On a robot's turning column we need one support for a cable box and three conduit clamps, 300 a year, in foundry damp; all sides are as seen from the front. It stands on a flat cover with M8 threads 68 mm left and 8 mm forward of the column's axis, and 92 mm left and 8 mm back. Measured from that axis and the cover's top, the box (130 wide, 140 high) backs onto a plane 164 mm left, centred 37 mm back and 74 mm up, with M5 threads at 72 x 48 mm. Each clamp has two M6 screws 46 mm apart: level, facing right at 36 left, 125 back, 312 up; upright, facing back at 280 left, 140 back, 156 up; upright, facing forward at 100 left, 34 back, 196 up. A cable flange fills 47 mm round the axis, and a motor, 71 mm to each side, starts 49 mm back and is 245 mm high. Beyond 139 mm left an arm sweeps above a line that starts 28 mm forward, 170 mm up, and rises backward at 40 degrees.

The mounting faces look in different directions, but all are parallel or square to each other, which suits one piece of bent sheet. I take 6 mm S355: stiff enough for a tall post, and thick enough to tap M6 for the clamps without nuts. It is laser-cut, bent to an 8 mm inner radius, tapped and zinc-plated.

The foot lies on the cover and ends 50 mm from the axis, clear of the cable flange. From its rear edge a post, 68 mm wide, rises 9 mm in front of the motor. It carries the forward-facing clamp, then narrows to 30 mm, and at the top, above the motor, a flange turns backward for the highest clamp.

From the foot's left edge a second wall rises behind the box. Its front part stops 118 mm up, under the sweeping arm. Only the rear part goes higher, to 191 mm, where the arm's line has risen too, and there a flange turns outward for the third clamp. Wedge-locking washers secure the two M8 screws, which clamp only thin sheet.

The part in CadQuery (millimetres):

```python
"""Column bracket. The origin is on the column's axis, 204 mm below the cover's top; x runs to the right, y to the back, z up."""

import math
import cadquery as cq

CLEARANCE = {3: 3.4, 4: 4.5, 5: 5.5, 6: 6.6, 8: 9, 10: 11}
COLUMN_TOP = 178
COVER_THICK = 26
COVER_TOP = COLUMN_TOP + COVER_THICK
CLAMP_SCREW, CLAMP_POINTS = 6, [(23, 0), (-23, 0)]
SHEET, BEND_RADIUS, CORNER_CLIP = 6, 8, 8
POST_Y, POST_LEFT, POST_RIGHT, POST_TOP, FLANGE_HIGH, CLAMP_MARGIN = 34, -118, -50, 536, 40, 35
BRACKET_FRONT, BOX_WALL_X = -28, -158
BRACKET_SCREW, BRACKET_POINTS = 8, [(-68, -8), (-92, 8)]
POST_CLAMP = cq.Plane((POST_RIGHT + BEND_RADIUS + SHEET, 125, POST_TOP - FLANGE_HIGH / 2), (0, -1, 0), (1, 0, 0))  # faces right; its conduits lead rearward, past the arm's sweep
LEAD_CLAMP = cq.Plane((-100, POST_Y, 400), (0, 0, -1), (0, -1, 0))
BOX_WIDTH = 130
BOX = cq.Plane((BOX_WALL_X - SHEET, BRACKET_FRONT + BOX_WIDTH / 2, 278), (0, -1, 0), (-1, 0, 0))
BOX_SCREW = 5
SIGNAL_CLAMP = cq.Plane((-280, 140, 360), (0, 0, -1), (0, 1, 0))  # faces back, left of the arm; the conduits hang from here in loops that follow the arm


def bend_about(plane, low, high):
    """A bend about the plane's normal, from its x axis on."""
    inner, outer, diagonal = BEND_RADIUS, BEND_RADIUS + SHEET, math.sqrt(0.5)
    return (
        cq.Workplane(plane)
        .workplane(offset=low)
        .moveTo(inner, 0)
        .lineTo(outer, 0)
        .threePointArc((outer * diagonal, outer * diagonal), (0, outer))
        .lineTo(0, inner)
        .threePointArc((inner * diagonal, inner * diagonal), (inner, 0))
        .close()
        .extrude(high - low)
    )


def leaf(points, plane, origin):
    return cq.Workplane(plane, origin=origin).polyline(points).close().extrude(SHEET)


def flange_outline(root, end, middle, width):
    """(along, across) of a flange that carries a clamp, from its bend to its clipped end."""
    low, high, clip = middle - width / 2, middle + width / 2, math.copysign(CORNER_CLIP, end - root)
    return [(root, low), (end - clip, low), (end, low + CORNER_CLIP), (end, high - CORNER_CLIP), (end - clip, high), (root, high)]


POST_FLANGE = flange_outline(POST_Y + SHEET + BEND_RADIUS, POST_CLAMP.origin.y + CLAMP_MARGIN, POST_CLAMP.origin.z, FLANGE_HIGH)
WALL_FLANGE = flange_outline(BOX_WALL_X - SHEET - BEND_RADIUS, SIGNAL_CLAMP.origin.x - FLANGE_HIGH / 2, SIGNAL_CLAMP.origin.z, 2 * CLAMP_MARGIN)
WALL_END = SIGNAL_CLAMP.origin.y - SHEET - BEND_RADIUS


def post_outline():
    """(x, z) of the conduit post above its bend."""
    foot = COVER_TOP + SHEET + BEND_RADIUS
    return [(POST_RIGHT, foot), (POST_RIGHT, POST_TOP), (POST_RIGHT - 30, POST_TOP), (POST_LEFT, LEAD_CLAMP.origin.z + CLAMP_MARGIN), (POST_LEFT, foot)]


def box_wall_outline():
    """(y, z) of the wall that carries the resolver box, above its bend."""
    foot, rear, end, top = COVER_TOP + SHEET + BEND_RADIUS, POST_Y - BEND_RADIUS - 8, BRACKET_FRONT + BOX_WIDTH - 12, WALL_FLANGE[-1][1]
    return [(rear, foot), (rear, foot + 14), (end, foot + 24), (WALL_END, foot + 80), (WALL_END, top), (WALL_END - 16, top), (end - 40, 322), (BRACKET_FRONT, 322), (BRACKET_FRONT, foot)]


def bracket_foot_outline():
    rear, left = POST_Y - BEND_RADIUS, BOX_WALL_X + BEND_RADIUS
    return [(left, BRACKET_FRONT), (POST_RIGHT, BRACKET_FRONT), (POST_RIGHT, rear), (POST_LEFT, rear), (POST_LEFT, rear - 8), (left, rear - 8)]


high = COVER_TOP + SHEET + BEND_RADIUS
bracket = (
    leaf(bracket_foot_outline(), "XY", (0, 0, COVER_TOP))
    .union(bend_about(cq.Plane((0, POST_Y - BEND_RADIUS, high), (0, 0, -1), (1, 0, 0)), POST_LEFT, POST_RIGHT))
    .union(leaf(post_outline(), "XZ", (0, POST_Y + SHEET, 0)))
    .union(bend_about(cq.Plane((BOX_WALL_X + BEND_RADIUS, 0, high), (0, 0, -1), (0, 1, 0)), BRACKET_FRONT, POST_Y - BEND_RADIUS - 8))
    .union(leaf(box_wall_outline(), "YZ", (BOX_WALL_X - SHEET, 0, 0)))
    .union(bend_about(cq.Plane((POST_RIGHT, POST_FLANGE[0][0], 0), (0, -1, 0), (0, 0, 1)), POST_FLANGE[0][1], POST_FLANGE[-1][1]))
    .union(leaf(POST_FLANGE, "YZ", (POST_CLAMP.origin.x - SHEET, 0, 0)))
    .union(bend_about(cq.Plane((WALL_FLANGE[0][0], WALL_END, 0), (1, 0, 0), (0, 0, 1)), WALL_FLANGE[0][1], WALL_FLANGE[-1][1]))
    .union(leaf(WALL_FLANGE, "XZ", (0, SIGNAL_CLAMP.origin.y, 0)))
)

bracket = bracket.cut(
    cq.Workplane("XY", origin=(0, 0, COVER_TOP)).pushPoints(BRACKET_POINTS).circle(CLEARANCE[BRACKET_SCREW] / 2).extrude(SHEET)
)
bracket = bracket.cut(cq.Workplane(BOX).rarray(72, 48, 2, 2).circle(CLEARANCE[BOX_SCREW] / 2).extrude(-SHEET))
for plane in (POST_CLAMP, SIGNAL_CLAMP, LEAD_CLAMP):
    bracket = bracket.cut(cq.Workplane(plane).pushPoints(CLAMP_POINTS).circle(CLAMP_SCREW / 2).extrude(-SHEET))

result = bracket
```
